This is the left half of a robot finger's lower segment; a right half closes it at the middle plane. Datum: that plane and the base hinge.

The tip hinge is 46 mm up. The knuckle's and the fingertip's cheeks both stand 9.5 mm from the middle. A 3 mm shaft crosses the base hinge. On it sits a worm wheel, 12 mm across, from 1.5 to 5 mm off the middle, with a hub 4.47 mm square, its corners trimmed to a 6 mm circle, reaching to 8 mm; it drives the segment with up to 0.7 N m, and 1.84 N m in a knock of 40 N on the fingertip. Its worm, 6 mm across, stands 8 mm behind the hinge, and the bracket round the worm's upper bush reaches 6.75 mm off the middle; both must stay clear through 90° of bend. The tip hinge needs a seat for a 4.5 mm bush. A 2 mm pin of the fingertip passes through, 5.5 mm from the tip hinge, and should be stopped just beyond its 90° range. In the right half a flat link runs up to this pin; a 2 mm pin bonded in this half's side wall, 31 mm above and 4.4 mm in front of the base hinge, keeps the link in its plane.

The front carries a touch board, 19.8 x 31.8 x 0.8 mm, with its chip behind it, and a flat ribbon runs inside. A hundred a year; end mills from 2 mm.

Split at the middle, the segment's hollows are all open to a cutter, so I mill it from 7075. A 2 mm cutter does nearly all of it, as the corners that it turns in are rounded to 1.1 mm or more. Sharp ones, where the screws' bosses meet the hollow's back wall, could be cut by no end mill, and a 0.8 mm corner in the notch behind the lower ribbon way would miss the 2 mm limit by 0.4 mm. The ribbon's ways are 1.6 mm wide, which is also 0.4 mm too narrow for an end mill, so they are cut across the split face with a slitting saw 1.6 mm thick and 20 mm across. At their depth of 1.6 mm its rim reaches 5.4 mm past the end of a way, where the hollow is open for at least 7 mm. The right half shares these ways and corners, so I ask its designer for the same saw cuts and 1.1 mm radii.

The wheel's hub must lock without play. Its seat is a slot 4.5 mm wide but 6.6 mm long, so the cutter's round corners lie beyond the hub's flats, and an M2 set screw from the front presses the hub home. In the knock the slot's flanks see about 230 MPa at their edges, well within 7075.

The lower end is a fork, cut away behind so that it clears the worm through the whole bend. The side wall is 2.35 mm thick at the tip hinge; between the hinges the flank swells out to 13 mm from the middle. An arc slot round the tip hinge guides the fingertip's pin, and its ends are the stops, about one degree beyond the range.

The front has a 0.5 mm recess for the board and a window for its chip. One dowel and two M2 screws join the halves.

CAD program (build123d, mm):

```python
"""Left proximal shell."""

import functools
from collections import namedtuple
from build123d import *

PROXIMAL_LENGTH = 46
BARREL_R = 9  # half the finger's thickness
CORE_HALF = 9.25  # proximal segment, between the cheeks
HINGE_SHAFT_D = 3
HINGE_BUSH_D = 4.5
HINGE_FLANGE_D = 5.5
HINGE_FLANGE_SEAT = 0.3
END_PLAY = 0.05
SLOT_LEFT, SLOT_RIGHT, SLOT_TOP = 3.8, 5.3, 7.6  # fork of the proximal segment
CROWN_HALF, CROWN_FROM, CROWN_TO = 13, 10.8, 36.5
BAND_HALF, BAND_DEPTH = 4.2, 0.4  # shallow track round the tip barrel
WALL_IN = 6.9  # inner face of the left side wall
ROOM_R, ROOM_FROM = 7.2, 9.2  # hollow of the proximal segment
PROXIMAL_SCREWS = [(4.4, 15), (4.4, 32)]
PROXIMAL_DOWEL = (5.6, PROXIMAL_LENGTH)
KEEPER_AT, KEEPER_L, KEEPER_GAP = (-4.4, 31), 16, 0.15  # a pin whose end keeps the link in its plane
OIL_HOLE = (-4.5, 33)
SET_SCREW_X = -6.8
SIGHT_WINDOW = (6.4, PROXIMAL_LENGTH - 6.6, PROXIMAL_LENGTH - 2.4)  # from this x, between these heights, in both edges of the right shell
SIGHT_DEPTHS = (4, 2.4)  # from the pad side and from the back
RIBBON_WAY = (3.2, 1.6)
LOW_WAY_Y, LOW_WAY_Z, TOP_WAY_Z = (1.6, 4), ROOM_FROM + RIBBON_WAY[1] / 2, 36.5  # in the proximal segment
LOOP_NOTCH_TOP = 11.3  # the lower loop swings in a notch behind its sleeve
PAD_W = 19
PAD_L = 31
PAD_TOP_CUT, PAD_FOOT_CUT = (4.5, 5), (3, 3.3)  # scalloped corners, across and along
PAD_RIM, PAD_RECESS = 0.4, 0.5
TOUCH_WINDOW = (11, 17)  # room for the digitiser behind each pad
PROXIMAL_PAD_AT = 24.2
WORM_X = 3.25
WORM_HALF = 3
WHEEL_W = 3.5
SQUARE = 4.5
WHEEL_OUT = WORM_X + WHEEL_W / 2
FIXED_HUB_L = 3
CRANK_R = 5.5
CRANK_ANGLE = 42
CRANK_T = 1.5
WHEEL_BOSS_D, WHEEL_BOSS_X = 4.6, WHEEL_OUT + CRANK_T + END_PLAY  # takes the free wheel's side thrust
LINK_T, LINK_W, LINK_X, EYE_R, LINK_PIN_D = 1, 2.4, WHEEL_BOSS_X, 2, 2
LINK_WALL, LINK_ROOM_R = LINK_X + LINK_T + 0.1, CRANK_R + EYE_R + 0.2
PRESS = 0.02
SLIP = 0.02  # over a dowel that a part comes off, or round a bonded seat
GUARD_IN_R = 6.4
BEND_RANGE = 90
X, Y, Z = Vector(1, 0, 0), Vector(0, 1, 0), Vector(0, 0, 1)
SIDES = (-1, 1)


def facing(at, way):
    """A place whose +z points along way."""
    return Location(Plane(origin=at, z_dir=way))


def front(y):
    """The plane at y, sketched in x and z as seen from the pad side; it extrudes toward -y."""
    return Plane.XZ.offset(-y)


PITCH = {1.6: 0.35, 2: 0.4, 2.5: 0.45, 3: 0.5, 5: 0.8, 16: 1.5}
Bore = namedtuple("Bore", "kind at way d depth through lead", defaults=(False, 0))


def tap_drill(bore):
    """Diameter and depth of the hole under a thread."""
    return round(bore.d - PITCH[bore.d], 2), bore.depth + (0 if bore.through else 2 * PITCH[bore.d])


def bore_solid(bore):
    r, depth = bore.d / 2, bore.depth
    if bore.kind == "sink":
        side = [(r, 0), (r, depth), (0, depth + r)] if depth else [(r, 0), (0, r)]
    else:
        side = [(r + bore.lead, 0), (r, bore.lead), (r, depth)] if bore.lead else [(r, 0), (r, depth)]
        if bore.kind == "tap" and not bore.through:
            core, depth = tap_drill(bore)
            r = core / 2
            side += [(r, bore.depth), (r, depth)]
        side.append((0, depth + (0.6 * r if bore.kind in ("drill", "tap") and not bore.through else 0)))
    return facing(bore.at, bore.way) * Solid.revolve(Face(Wire.make_polygon([(0, 0, 0), *((x, 0, z) for x, z in side)])), 360, Axis.Z)


def drill(bores):
    """Cuts the holes into the part that is being built."""
    for bore in bores:
        add(bore_solid(bore), mode=Mode.SUBTRACT)


def rounded_outline(corners):
    """A polygon through (x, y, radius) corners."""
    with BuildSketch() as outline:
        with BuildLine():
            Polyline(*(c[:2] for c in corners), close=True)
        make_face()
        for x, y, radius in corners:
            if radius:
                fillet(outline.vertices().sort_by_distance((x, y, 0))[0], radius)
    face = outline.face()
    return Sketch([face if face.normal_at().Z > 0 else -face])


def window(x0, x1, y0, y1, radius=0):
    return rounded_outline([(x0, y0, radius), (x1, y0, radius), (x1, y1, radius), (x0, y1, radius)])


@functools.cache
def finger_pad_outline(by=0.0):
    w, l = PAD_W / 2, PAD_L / 2
    with BuildSketch() as outline:
        with BuildLine():
            Line((0, -l), (w - PAD_FOOT_CUT[0], -l))
            SagittaArc((w - PAD_FOOT_CUT[0], -l), (w, PAD_FOOT_CUT[1] - l), 0.45)
            Line((w, PAD_FOOT_CUT[1] - l), (w, l - PAD_TOP_CUT[1]))
            SagittaArc((w, l - PAD_TOP_CUT[1]), (w - PAD_TOP_CUT[0], l), 0.6)
            Line((w - PAD_TOP_CUT[0], l), (0, l))
            mirror(about=Plane.YZ)
        make_face()
        fillet([v for v in outline.vertices() if abs(v.X) > 1], 1)
        if by:
            offset(amount=by)
    return outline.sketch


def touch_window(at):
    return window(-TOUCH_WINDOW[0] / 2, TOUCH_WINDOW[0] / 2, at - TOUCH_WINDOW[1] / 2, at + TOUCH_WINDOW[1] / 2)


def hinge_bush_seat(at, way, depth, through=False):
    return [Bore("flat", at, way, HINGE_FLANGE_D + 0.1, HINGE_FLANGE_SEAT), Bore("ream", at, way, HINGE_BUSH_D, depth, through)]


def side_wall(side):
    """Its inner face."""
    return LINK_WALL if side > 0 else WALL_IN


def proximal_bores(side):
    bores = [Bore("ream", (side * CORE_HALF, 0, 0), -side * X, HINGE_SHAFT_D + (SLIP if side < 0 else -PRESS), CORE_HALF - WHEEL_BOSS_X, True),
             *hinge_bush_seat((side * CORE_HALF, 0, PROXIMAL_LENGTH), -side * X, CORE_HALF - side_wall(side), True),
             Bore("ream", (0, *PROXIMAL_DOWEL), side * X, 2 + SLIP * (side > 0), 4.5, lead=0.3)]
    if side > 0:
        return bores + [*(Bore("tap", (0, y, z), X, 2, 5) for y, z in PROXIMAL_SCREWS), Bore("drill", (LINK_WALL, *OIL_HOLE), X, 1.5, CROWN_HALF - LINK_WALL, True)]
    return bores + [*(Bore("flat", (-CROWN_HALF, y, z), X, 4.1, CROWN_HALF - 6) for y, z in PROXIMAL_SCREWS), *(Bore("drill", (0, y, z), -X, 2.2, 6, True) for y, z in PROXIMAL_SCREWS),
                    Bore("ream", (-WALL_IN, *KEEPER_AT), -X, 2 + SLIP, KEEPER_L + KEEPER_GAP - LINK_X - WALL_IN, lead=0.2),
                    Bore("tap", (SET_SCREW_X, -BARREL_R, 0), Y, 2, BARREL_R - SQUARE / 2, True, 0.2)]


side = -1

worm_foot, wall, low_screw = -WORM_HALF - 0.7, side_wall(side), PROXIMAL_SCREWS[0][1]
pin_arc = Edge.make_circle(CRANK_R, start_angle=91 + CRANK_ANGLE, end_angle=89 + CRANK_ANGLE + BEND_RANGE)
with BuildPart() as half:
    with BuildSketch(Plane.YZ):
        SlotCenterPoint((0, PROXIMAL_LENGTH / 2), (0, 0), 2 * BARREL_R)
    extrude(amount=side * CORE_HALF)
    with BuildSketch(Plane.XY.offset(CROWN_FROM)):
        with BuildLine():
            crown = ThreePointArc((side * CORE_HALF, -BARREL_R), (side * CROWN_HALF, 0), (side * CORE_HALF, BARREL_R))
            Line(crown @ 1, crown @ 0)
        make_face()
    extrude(amount=CROWN_TO - CROWN_FROM, dir=Z)
    extrude(Plane.YZ * window(-2 * BARREL_R, 2 * BARREL_R, -2 * BARREL_R, SLOT_TOP), SLOT_RIGHT if side > 0 else -SLOT_LEFT, mode=Mode.SUBTRACT)
    with BuildSketch(Plane.YZ) as track:  # track round the barrel
        add(window(-2 * BARREL_R, 2 * BARREL_R, PROXIMAL_LENGTH - 2.2, PROXIMAL_LENGTH + 2 * BARREL_R))
        with Locations((0, PROXIMAL_LENGTH)):
            Circle(BARREL_R - BAND_DEPTH, mode=Mode.SUBTRACT)
        add(window(BAND_DEPTH - BARREL_R, BARREL_R - BAND_DEPTH, 0, PROXIMAL_LENGTH), mode=Mode.SUBTRACT)
        for s in SIDES:  # its ends, for a 2 mm cutter
            fillet(track.vertices().sort_by_distance((s * (BARREL_R - BAND_DEPTH), PROXIMAL_LENGTH - 2.2, 0))[0], 1.1)
    extrude(amount=side * BAND_HALF, mode=Mode.SUBTRACT)
    with BuildSketch(Plane.YZ) as relief:  # for the worm and its bush through the whole bend
        add(rounded_outline([(worm_foot, -2 * BARREL_R, 0), (2 * BARREL_R, -2 * BARREL_R, 0), (2 * BARREL_R, SLOT_TOP, 0), (3.2, SLOT_TOP, 1.1), (3.2, 0, 0), (worm_foot, 0, 0)]))
        if side > 0:  # ways of the crank and the link
            Circle(LINK_ROOM_R)
            add(window(-CRANK_R - LINK_W / 2 - 0.3, -1.2, 0, ROOM_FROM + 3))
        else:
            Circle(4.2, mode=Mode.SUBTRACT)
            for corner in ((worm_foot, worm_foot, 0), (3.2, 2.7, 0)):  # where the relief meets the round of the hinge
                fillet(relief.vertices().sort_by_distance(corner)[0], 1.1)
    extrude(amount=side * wall, mode=Mode.SUBTRACT)
    with BuildSketch(Plane.YZ) as hollow:
        add(rounded_outline([(-ROOM_R, ROOM_FROM, 1.6), (LOW_WAY_Y[0], ROOM_FROM, 1.1), (LOW_WAY_Y[0], low_screw, 0), (ROOM_R, low_screw, 0), (ROOM_R, PROXIMAL_LENGTH, 0), (-ROOM_R, PROXIMAL_LENGTH, 0)]))
        with Locations((0, PROXIMAL_LENGTH)):
            Circle(ROOM_R)
            if side > 0:  # way of the link's eye
                SlotArc(pin_arc, 2 * (LINK_ROOM_R - CRANK_R))
        for y, z in PROXIMAL_SCREWS:
            SlotCenterPoint((BARREL_R, z), (y, z), 5.6, mode=Mode.SUBTRACT)
        with Locations(PROXIMAL_DOWEL):
            Circle(2.2, mode=Mode.SUBTRACT)
        for s in SIDES:
            fillet(hollow.vertices().sort_by_distance((ROOM_R, PROXIMAL_LENGTH + s * 1.6, 0))[0], 1.1)
        for z in (low_screw + 2.8, PROXIMAL_SCREWS[1][1] - 2.8, PROXIMAL_SCREWS[1][1] + 2.8):  # where the screws' bosses meet the back wall
            fillet(hollow.vertices().sort_by_distance((ROOM_R, z, 0))[0], 1.1)
    extrude(amount=side * wall, mode=Mode.SUBTRACT)
    with BuildSketch(Plane.YZ):  # the link pin meets the ends of this arc one degree beyond each end of the tip's range
        with Locations((0, PROXIMAL_LENGTH)):
            SlotArc(pin_arc, LINK_PIN_D + 0.4)
    extrude(amount=side * CORE_HALF, mode=Mode.SUBTRACT)
    extrude(Plane.YZ * window(-5.2, 4, PROXIMAL_SCREWS[0][1] + 3.5, PROXIMAL_SCREWS[1][1] - 3.5, 2.1), side * (CROWN_HALF - 2.5), mode=Mode.SUBTRACT)
    with BuildSketch(Plane.YZ):  # ways of the ribbon's sleeves, cut with a slitting saw, and the notch of its lower loop
        for z in (LOW_WAY_Z, TOP_WAY_Z):
            with Locations((0, z)):
                Rectangle(2 * BARREL_R, RIBBON_WAY[1], align=(Align.MIN, Align.CENTER))
        add(window(LOW_WAY_Y[1], 2 * BARREL_R, 0, LOOP_NOTCH_TOP, 1.1))
    extrude(amount=side * RIBBON_WAY[0] / 2, mode=Mode.SUBTRACT)
    extrude(front(-BARREL_R) * Pos(0, PROXIMAL_PAD_AT) * finger_pad_outline(PAD_RIM + 0.1), -PAD_RECESS, mode=Mode.SUBTRACT)
    extrude(front(-BARREL_R) * touch_window(PROXIMAL_PAD_AT), ROOM_R - BARREL_R, mode=Mode.SUBTRACT)
    if side < 0:  # room of the fixed wheel and of the worm's neck, seat of the wheel's square hub, and a blind pocket in the front above it
        with BuildSketch(Plane.YZ):
            Circle(GUARD_IN_R)
            add(window(-BARREL_R, 0, -BARREL_R, -WHEEL_OUT))
            add(window(0, BARREL_R, 0, SLOT_TOP, 1.1))
        extrude(amount=-WHEEL_OUT, mode=Mode.SUBTRACT)
        extrude(Plane.YZ * window(-SQUARE / 2, SQUARE / 2, -3.3, 3.3, 1.1), -WHEEL_OUT - FIXED_HUB_L, mode=Mode.SUBTRACT)
        extrude(front(-BARREL_R) * window(-8.4, -5.8, 3.6, SLOT_TOP, 1.1), -3, mode=Mode.SUBTRACT)
    else:  # the free wheel's boss, and the sight windows on the link's eye
        with BuildSketch(Plane.YZ.offset(WHEEL_BOSS_X)):
            Circle(WHEEL_BOSS_D / 2)
        extrude(amount=LINK_WALL - WHEEL_BOSS_X)
        for edge, depth in zip(SIDES, SIGHT_DEPTHS):
            extrude(front(edge * BARREL_R) * window(SIGHT_WINDOW[0], CROWN_HALF, *SIGHT_WINDOW[1:], 1.1), edge * depth, mode=Mode.SUBTRACT)
    drill(proximal_bores(side))

result = half.part
```
